5,000 a year are needed of the pinion that drives a servo's output gear, the most heavily loaded mesh in the gearbox. It turns on a fixed pin of 2.015 mm, between the gear below it (height 0) and a ceiling at 6.15 mm. The output gear is 11.5 mm away and spans -0.85 to 3.45 mm; it has 34 teeth of module 0.5, shifted by -0.4. The pinion is turned by a steel wheel with a 5.000 mm bore, 2.1 mm thick, which is wide enough to pass over the output gear and must clear it. Stall puts 0.56 N m into the part, of which friction takes about a tenth. It runs in grease, and the shop can't grind bores under 3 mm.

With 34 teeth at 11.5 mm centres the pinion gets 12, shifted by +0.4 against undercut. At stall the mesh carries 0.5 / 0.003 = 167 N.

The toothed part is 3.8 mm long. It starts 0.05 mm above the gear below, so 3.4 mm of it meets the output gear. That gives about 340 MPa at the roots, a load for hardened 42CrMo4. The last 0.4 mm lifts the driving wheel clear of the output gear's top.

Above the teeth a spigot of 5.03 mm holds the wheel by a 0.03 mm press fit. It lies just inside the 5.15 mm root circle, so the hob can run out over it. At 2.2 mm it is 0.1 mm longer than the wheel is thick, and its end takes the thrust at the ceiling.

The pin runs in a 2.03 mm bore through the full 6 mm, which keeps the gear from tilting. The spigot is ground after hardening. The press fit closes the bore by up to about 0.01 mm, most of its 0.015 mm play on the pin, so the bore is honed by hand to 2.03 mm after the wheel is pressed on.

CAD program (CadQuery, mm):

```python
"""Third pinion. z = 0 is the underside of its teeth, 0.05 mm above the gear below."""

import math
import cadquery as cq

PINION_3 = (0.5, 12, 0.4)
BACKLASH = {0.3: 0.02, 0.4: 0.008, 0.5: 0.008}  # off each tooth, by module
PIN_BORE = 2.03
PRESS_3 = 0.03
PRESS_LEAD = 0.15
BORE_LEAD = 0.1
PINION_3_H, WHEEL_3_T, SPIGOT_3 = 3.8, 2.1, 5.0
SPIGOT_3_H = WHEEL_3_T + 0.1


def tan(degrees):
    return math.tan(math.radians(degrees))


def polar(r, degrees):
    return r * math.cos(math.radians(degrees)), r * math.sin(math.radians(degrees))


def tip_d(gear):
    module, count, shift = gear
    return module * (count + 2 + 2 * shift)


def root_d(gear):
    return tip_d(gear) - 4.5 * gear[0]


def tooth_flank(gear, pressure=20):
    """Radius and half angle of an involute tooth, at the flank's foot, middle and tip."""
    module, count, shift = gear
    base = module * count / 2 * math.cos(math.radians(pressure))
    involute = lambda a: math.tan(a) - a
    half = (math.pi / 2 + 2 * shift * tan(pressure) - BACKLASH[module] / module) / count + involute(math.radians(pressure))
    foot, tip = max(base, root_d(gear) / 2 + 0.3 * module), tip_d(gear) / 2
    return [(r, math.degrees(half - involute(math.acos(base / r)))) for r in (foot, (foot + tip) / 2, tip)]


def teeth(gear):
    """A spur gear's outline, with a tooth on +x."""
    flank, root, step = tooth_flank(gear), root_d(gear) / 2, 360 / gear[1]
    (foot, foot_half), (mid, mid_half), (tip, tip_half) = flank
    outline = cq.Workplane("XY").moveTo(*polar(foot, -foot_half))
    for at in (k * step for k in range(gear[1])):
        outline = (
            outline
            .threePointArc(polar(mid, at - mid_half), polar(tip, at - tip_half))
            .threePointArc(polar(tip, at), polar(tip, at + tip_half))
            .threePointArc(polar(mid, at + mid_half), polar(foot, at + foot_half))
            .threePointArc(polar(root, at + step / 2), polar(foot, at + step - foot_half))
        )
    return outline.close()


gear = PINION_3
width = PINION_3_H
seat_d = SPIGOT_3 + PRESS_3
spigot_h = SPIGOT_3_H

pinion = (
    teeth(gear)
    .extrude(width)
    .faces(">Z").workplane(origin=(0, 0, width))
    .circle(seat_d / 2)
    .extrude(spigot_h)
    .faces(">Z").edges()
    .chamfer(PRESS_LEAD)
    .faces(">Z").workplane(origin=(0, 0, width + spigot_h))
    .hole(PIN_BORE)
    .faces(">Z").edges(cq.selectors.RadiusNthSelector(0))
    .chamfer(BORE_LEAD)
)

result = pinion
```
